Each jaw of a parallel gripper is a pair of equal plates with the linkage between them. The other jaw mirrors it. Design the plate; 600 are needed a year.

With the jaw shut, x runs forwards from the crank pin and y outwards from the plane where the jaws meet.

- Pins: 3.97 mm sleeves at (0, 11.39) and (14.5, 5.14), with as little play as practical.
- Tips: at least 40 mm ahead of the crank pin. They must meet first, to pinch a card.
- Play in the linkage lets a jaw splay by up to 1°.
- The frame's nose lies at the same height: 14 mm wide at x = −5, widening to 30 mm at x = −16. The finger swings outwards and back past it without turning, on a 26.5 mm radius.
- Tip force at stall: 3.4 N when shut, rising to 7.7 N on the widest block, 45 mm.

If the faces were truly parallel, a degree of splay would open the tips and leave the grip at the roots. So the jaw's face leans in by 1.5°, and the tips still touch first with the play used up.

A flat plate can simply be turned over for the mirrored jaw, so one laser-cut shape in 3 mm acrylic serves all four places. The pin holes are drilled and reamed to 4 mm in a jig, which leaves 0.03 mm of play.

The tip lies 43.5 mm ahead of the crank pin. The plate widens from 8 mm at the heel to 11.8 mm where the jaw's face begins, then tapers to 3.6 mm at the tip, with a bevel outside, so it reaches between small things. At the front pin 7.7 N × 29 mm = 223 N mm bends two plates about 11 mm deep, less the hole: about 2 MPa. The heel ends 4 mm behind the crank pin, 1 mm clear of the nose, with rounded corners.

The part in OpenSCAD (millimetres):

```openscad
// Finger. The left one, shut; the right one is turned over. x = 0 lies 89.96 mm behind the crank pin.

$fn = 96;
eps = 0.01;

T = 3; // cast acrylic sheet
CORNER = 1; // half the radius of the heel's corners
PIVOT_HOLE = 4;
MODULE = 2;
TEETH = 10;
GEAR_X = 63.5;
GEAR_Y = MODULE * TEETH / 2;
CRANK_L = 26.5;
LINK_X = 78; // the links' pivots, far enough apart for their nuts
LINK_Y = 3.75;
SHUT = 3;
FINGER_HEEL_X = 86;
FINGER_HEEL_Y = [8.5, 16.5];
FINGER_JAW_X = 101;
FINGER_TIP_X = 133.5;
FINGER_TIP_W = 3.7;
FINGER_BEVEL = [4, 2];
JAW_GAP = 0.2; // at the tips, as drawn
JAW_TOE = 1.5; // the faces lean in by more than the pivots' play lets them splay, so that the tips bite first

function polar(radius, angle) = radius * [cos(angle), sin(angle)];

THROW = polar(CRANK_L, SHUT);
FINGER_PINS = [[GEAR_X, GEAR_Y] + THROW, [LINK_X, LINK_Y] + THROW];

// The point of the left jaw's face at x.
function on_jaw(x) = [x, JAW_GAP / 2 + (FINGER_TIP_X - x) * tan(JAW_TOE)];

module outline() {
    heel_inner = [FINGER_HEEL_X, FINGER_HEEL_Y[0]];
    heel_outer = [FINGER_HEEL_X, FINGER_HEEL_Y[1]];
    jaw = [
        on_jaw(FINGER_JAW_X),
        on_jaw(FINGER_TIP_X),
        [FINGER_TIP_X, FINGER_TIP_W],
        [FINGER_TIP_X - FINGER_BEVEL[0], FINGER_TIP_W + FINGER_BEVEL[1]]
    ];

    // Only the heel's corners are round; the jaw's stay sharp.
    hull() {
        offset(r = 2 * CORNER)
            offset(delta = -2 * CORNER)
                polygon(concat([heel_inner], jaw, [heel_outer]));
        polygon(jaw);
    }
}

module finger() {
    difference() {
        linear_extrude(height = T)
            outline();
        for (pin = FINGER_PINS)
            translate([pin[0], pin[1], -eps])
                cylinder(h = T + 2 * eps, r = PIVOT_HOLE / 2);
    }
}

finger();
```
